Two of these hold the ends of a wardrobe's clothes rail, a steel tube of oval section, 30 mm high and 15 mm wide. Each is fixed to an upright with two 5 mm holes, one 32 mm above the other; measured from the lower hole, the tube's underside is 11.8 mm down. The tube's end stops 5.5 mm short of the upright and can shift 3 mm either way. The owner presses the tube in from above without tools, and it mustn't jump out when a hanger is lifted off. Clothes pushed to one end put up to 200 N on one support. The yearly need is 40,000, four for each wardrobe.

The snap needs a material that bends and recovers, so I mould it in PA6. The cradle is 15 mm deep and keeps at least 6.5 mm of the tube when it shifts.

Two fingers rise beside the tube. Ribs inside them catch 0.3 to 0.5 mm over its shoulders. The cradle's floor stops where the fingers begin, leaving them free to spread. The ribs run the full depth, along the mould's pull, so there is no undercut. Walls have 1° of draft.

An 11 mm strap runs up between the fingers to the upper screw. It keeps the support from turning, but bends too easily to hold it against tipping. That falls to the lower screw, 14.5 mm above the support's foot: with 200 N at the cradle's mouth, 15 mm from the upright, it feels about 200 × 15 / 14.5 = 207 N of pull. A 6.3 mm screw 10 mm deep in the MDF upright holds that. The holes are 6.5 mm, for 6.3 mm screws.

The model, in FreeCAD:

```python
"""Rail support. Lies on its back at z = 0, open toward +y; the origin is the centre of the cradle."""

import math

import FreeCAD as App
import Part
from FreeCAD import Vector

GRID = 32
EURO_CLEAR_D = 6.5
DRAFT = 1
RAIL_W = 15
SUPPORT_WALL, SUPPORT_H, SUPPORT_R, SUPPORT_LIP, SUPPORT_STRAP = 2.5, 15, 7.7, 20.5, 11
FINGER_Y, NUB_Y, NUB_R, NUB_CATCH = 5, 18, 1.5, 0.6  # two fingers snap over the tube
SUPPORT_FIX_Y = (4, 4 + GRID)

X, Z = Vector(1, 0, 0), Vector(0, 0, 1)

outer, top = SUPPORT_R + SUPPORT_WALL + 0.3, SUPPORT_FIX_Y[1]
draft = math.radians(DRAFT)
lean = SUPPORT_H * math.tan(draft)  # sideways run of a drafted face


def drafted_block(half_x, y0, y1, half_x_top, y0_top, y1_top):
    """Block of height SUPPORT_H, symmetric in x, with its own rectangle at either end."""
    wedge = Part.makeWedge(
        -half_x, 0, -y1, -y1_top, -half_x_top,
        half_x, SUPPORT_H, -y0, -y0_top, half_x_top,
    )
    return wedge.rotated(Vector(), X, 90)


# The wall is a block with two rounded corners and a narrow flat between them
corner_r = outer - 0.5
corner_x, corner_y = outer - corner_r, corner_r - outer
corners = []
for x, turn in ((corner_x, -90), (-corner_x, 180)):
    centre = Vector(x, corner_y, 0)
    corner = Part.makeCone(corner_r, corner_r - lean, SUPPORT_H, centre, Z, 90)
    corners.append(corner.rotated(centre, Z, turn))
flat = drafted_block(corner_x, -outer, corner_y, corner_x, -outer + lean, corner_y)
wall = drafted_block(
    outer, corner_y, SUPPORT_LIP, outer - lean, corner_y, SUPPORT_LIP - lean
)
wall = wall.multiFuse([flat] + corners).removeSplitter()

# Half section of the cradle above the floor, rounded where the floor meets the wall
round_r = SUPPORT_WALL * 0.4
round_z = SUPPORT_WALL + round_r
round_at = Vector(
    SUPPORT_R + round_z * math.tan(draft) - round_r / math.cos(draft), 0, round_z
)
on_floor, midway, on_wall = [
    round_at + Vector(math.cos(a), 0, math.sin(a)) * round_r
    for a in (-math.pi / 2, -(math.pi / 2 + draft) / 2, -draft)
]
outline = Part.makePolygon([
    on_wall,
    Vector(SUPPORT_R + lean, 0, SUPPORT_H),
    Vector(0, 0, SUPPORT_H),
    Vector(0, 0, SUPPORT_WALL),
    on_floor,
])
rounding = Part.Arc(on_floor, midway, on_wall).toShape()
section = Part.Face(Part.Wire([rounding] + outline.Edges))

# The floor ends where the fingers begin; a strap runs on between them to the upper screw
cradle = section.revolve(Vector(), -Z, 180)
side = section.extrude(Vector(0, FINGER_Y, 0))
beyond = drafted_block(SUPPORT_R, FINGER_Y, top, SUPPORT_R + lean, FINGER_Y, top)
cradle = cradle.multiFuse([side, side.mirror(Vector(), X), beyond]).removeSplitter()
strap = Part.makeBox(
    SUPPORT_STRAP, top - FINGER_Y, SUPPORT_WALL, Vector(-SUPPORT_STRAP / 2, FINGER_Y, 0)
)
strap_end = Part.makeCylinder(SUPPORT_STRAP / 2, SUPPORT_WALL, Vector(0, top, 0), Z, 180)
support = wall.cut(cradle).multiFuse([strap, strap_end])

nub = Part.makeCone(
    NUB_R, NUB_R - lean, SUPPORT_H, Vector(RAIL_W / 2 - NUB_CATCH + NUB_R, NUB_Y, 0)
)
nubs = [nub, nub.mirror(Vector(), X)]
holes = [
    Part.makeCylinder(EURO_CLEAR_D / 2, SUPPORT_WALL, Vector(0, y, 0)) for y in SUPPORT_FIX_Y
]

result = support.multiFuse(nubs).removeSplitter().cut(holes)
Part.show(result)
```
